- Links one end of an extension spring to a cross pin through a robot's forearm rod.
- Datum: the pin's axis, at the rod's centre.
- Two grooved plastic rollers turn on the pin's ends, 14.6 mm either side of the datum. Groove: 6 mm root, 1.8 mm wide. Shoulders on the pin stop them from moving inward.
- The rod's end between them is 17.5 mm thick.
- The spring's eye, of 2 mm wire, begins 19 mm from the pin's axis; the spring pulls square to that axis.
- Pull: about 90 N, constant; the link swings 45° either way on the rollers.
- It must stay on the rollers when the spring is unhooked.
- Splashes and dust; 1,200 a year.

One wire can go round both rollers and meet in a point for the spring, so no pressed or milled part is needed. I use 1.6 mm stainless spring wire, which lies in the 1.8 mm grooves, bent on a CNC machine without a special tool.

Each end wraps 270° of its roller. The mouth left open, between the wire's end and the leg, is 3 mm, half of the 6 mm root, so the hook can't fall off. The eyes are opened for fitting and closed with pliers.

The legs run straight for 3 mm, turn in through 10 mm bends and lean at 43° to an apex of 2.5 mm radius, where the spring's eye centres itself. The wire leaves the rollers on one side of the pin, so the hook's plane is tilted by 10°. That brings the apex onto a line through the pin's axis, and the pull doesn't twist the link.

The spring's eye sets the hook's reach. The eye's wire ends 21 mm from the pin's axis (19 + 2), and the hook's wire bears on it from beyond, so the middle of the hook's wire at the apex is at 21.8 mm. With its middle at 21 mm, the two would overlap by half the hook's wire, and the spring would be stretched 0.8 mm too far at this end.

The model, in FreeCAD:

```python
"""Hook. About its pin, which lies along Y; the apex points to +X."""

import math

import FreeCAD as App
import Part
from FreeCAD import Vector

BALL_T = 44  # half the distance between the pins at the spring's two ends
ROLLER_ROOT_D = 6
ROLLER_Y = 14.6
WIRE_D, HOOK_LEAD, HOOK_KNEE_R, HOOK_APEX_R, HOOK_EYE_ANGLE = 1.6, 3, 10, 2.5, 270
SPRING_WIRE = 2
SPRING_L = 50


def sin(angle):
    return math.sin(math.radians(angle))


def cos(angle):
    return math.cos(math.radians(angle))


HOOK_EYE_R = (ROLLER_ROOT_D + WIRE_D) / 2
HOOK_REACH = BALL_T - SPRING_L / 2 + SPRING_WIRE + WIRE_D / 2  # pin to the wire's middle at the apex, beyond the wire of the spring's eye
HOOK_TILT = math.degrees(math.asin(HOOK_EYE_R / HOOK_REACH))


def hook_leg():
    """The angle at which a leg of the hook leans in, and its straight length."""
    run, swing = HOOK_REACH * cos(HOOK_TILT) - HOOK_LEAD - HOOK_APEX_R, HOOK_KNEE_R - HOOK_APEX_R
    rise = ROLLER_Y - HOOK_KNEE_R
    straight = math.sqrt(run**2 + rise**2 - swing**2)
    return math.degrees(math.atan2(rise, run) + math.atan2(swing, straight)), straight


def eye(y, angle):
    return Vector(HOOK_EYE_R * sin(HOOK_TILT - angle), y, HOOK_EYE_R * cos(HOOK_TILT - angle))


def vee(s, y):
    """The point s along the tilted plane of the legs, from where it touches the eyes."""
    return eye(y, 0) + Vector(cos(HOOK_TILT), 0, -sin(HOOK_TILT)) * s


def bend(angle):
    """The point of the knee at which the wire has turned by the angle."""
    return HOOK_LEAD + HOOK_KNEE_R * sin(angle), ROLLER_Y - HOOK_KNEE_R * (1 - cos(angle))


lean, straight = hook_leg()
knee = bend(lean)
apex = (knee[0] + straight * cos(lean), knee[1] - straight * sin(lean))

legs = []
for side in (1, -1):
    at = lambda s, y: vee(s, side * y)
    legs.append([
        Part.Arc(*(eye(side * ROLLER_Y, angle) for angle in (HOOK_EYE_ANGLE, HOOK_EYE_ANGLE / 2, 0))).toShape(),
        Part.LineSegment(at(0, ROLLER_Y), at(HOOK_LEAD, ROLLER_Y)).toShape(),
        Part.Arc(at(HOOK_LEAD, ROLLER_Y), at(*bend(lean / 2)), at(*knee)).toShape(),
        Part.LineSegment(at(*knee), at(*apex)).toShape(),
    ])
tip = Part.Arc(vee(*apex), Vector(HOOK_REACH, 0, 0), vee(apex[0], -apex[1])).toShape()
path = Part.Wire(legs[0] + [tip] + legs[1][::-1])

start = HOOK_TILT - HOOK_EYE_ANGLE
section = Part.Circle(eye(ROLLER_Y, HOOK_EYE_ANGLE), Vector(cos(start), 0, -sin(start)), WIRE_D / 2)
hook = path.makePipeShell([Part.Wire(section.toShape())], True, False)

result = hook
Part.show(result)
```
